The blade carriage of a plastering robot hangs on one rope, and this bar takes the rope's pull between the carriage's two side arms. The arms stand 260 mm apart, give or take 1.5 mm from machine to machine, and bring three M5 screws each, at heights −24, 0 and 24 from the bar's middle. The rope's eye is held in front by an M8 screw on the centreline at height −25; rope and clips run up from it and lean rearward over the bar near the top of the stroke. Rubber buffers with M6 studs stand above and below, 70 mm either side. The mast's face is 16 mm behind the bar's mid-plane. The rope pulls up to 820 N, of which 370 N pass to the upper buffers and the rest to the arms. Yearly quantity 200.

The bar is loaded upward at its middle, so it stands on edge: bright flat bar in S235, 70 mm high and 12 mm thick. That leaves 10 mm to the mast and enough metal round the M5 and M6 threads.

It is milled to 258 mm, shorter than the gap, and shims at the ends take up each machine's real width. A full-length bar would force the arms apart and load their guides.

The rope and its clips need room when they lean back, so a notch 24 mm wide is cut from the top down to height −13. It leaves 22 mm of height, with the M8 hole through it. The moment there is 185 × 0.07 + 225 × 0.129 = 42 N m, which gives about 49 MPa at the lower edge, as the hole sits 1 mm below the middle of that height.

Three M5 threads in each end and two M6 in each long edge complete it.

The part in build123d (millimetres):

```python
"""Cross bar. Ties the arms together and takes the rope, which swings into the notch with its clips near the top of the stroke."""

from build123d import *

PITCH = {3: 0.5, 4: 0.7, 5: 0.8, 6: 1, 8: 1.25, 10: 1.5, 12: 1.75, 16: 2}
CORE = {3: 2.5, 4: 3.3, 5: 4.2, 6: 5, 8: 6.8, 10: 8.5, 12: 10.2, 16: 14}
MAST_W = 200
GUIDE_H = 30
ARM_H = 70
ARM_Y = MAST_W / 2 + GUIDE_H
BAR_T = 12
BAR_SCREW_Z = (-24, 0, 24)
BAR_BUFFER_Y = 70
BUFFER_STUD = 10
SHIM_T = 1
BAR_END = ARM_Y - SHIM_T
BAR_NOTCH_W = 24
BAR_NOTCH_Z = -13
ANCHOR_Z = -25
CUT = Mode.SUBTRACT


def outline(*corners):
    """A polygon; a third number rounds that corner."""
    with BuildSketch() as sketch:
        Polygon(*[corner[:2] for corner in corners], align=None)
        for corner in corners:
            if corner[2:] and corner[2]:
                fillet(sketch.vertices().sort_by_distance(corner[:2])[0], corner[2])
    return sketch.sketch


def window(u0, u1, v0, v1, r=0):
    return outline((u0, v0, r), (u1, v0, r), (u1, v1, r), (u0, v1, r))


def discs(centres, d):
    with BuildSketch() as sketch:
        with Locations(*centres):
            Circle(d / 2)
    return sketch.sketch


def pad(sketch, axis, a, b, mode=Mode.ADD):
    """Extrudes the sketch along the axis from a to b."""
    a, b = sorted((a, b))
    plane = {"X": Plane.YZ.offset(a), "Y": Plane.XZ.offset(-a), "Z": Plane.XY.offset(a)}[axis]
    extrude(plane * sketch, b - a, dir=getattr(Axis, axis).direction, mode=mode)


def block(x0, x1, y0, y1, z0, z1, mode=Mode.ADD):
    pad(window(x0, x1, y0, y1), "Z", z0, z1, mode)


def holes(centres, d, axis, a, b):
    pad(discs(centres, d), axis, a, b, CUT)


def tapped(centres, size, axis, mouth, end):
    """Blind tapped holes, drilled three pitches deeper than the thread."""
    holes(centres, size, axis, mouth, end)
    holes(centres, CORE[size], axis, mouth, end + 3 * PITCH[size] * (1 if end > mouth else -1))


BAR_THREAD, BUFFER_THREAD = 14, BUFFER_STUD + 2
BAR_BUFFERS = [(0, v * BAR_BUFFER_Y) for v in (-1, 1)]

with BuildPart() as bar:
    block(-BAR_T / 2, BAR_T / 2, -BAR_END, BAR_END, -ARM_H / 2, ARM_H / 2)
    block(-BAR_T, BAR_T, -BAR_NOTCH_W / 2, BAR_NOTCH_W / 2, BAR_NOTCH_Z, ARM_H, CUT)
    holes([(0, ANCHOR_Z)], 8, "X", -BAR_T, BAR_T)
    for s in (-1, 1):
        tapped([(0, z) for z in BAR_SCREW_Z], 5, "Y", s * BAR_END, s * (BAR_END - BAR_THREAD))
        tapped(BAR_BUFFERS, 6, "Z", s * ARM_H / 2, s * (ARM_H / 2 - BUFFER_THREAD))

result = bar.part
```
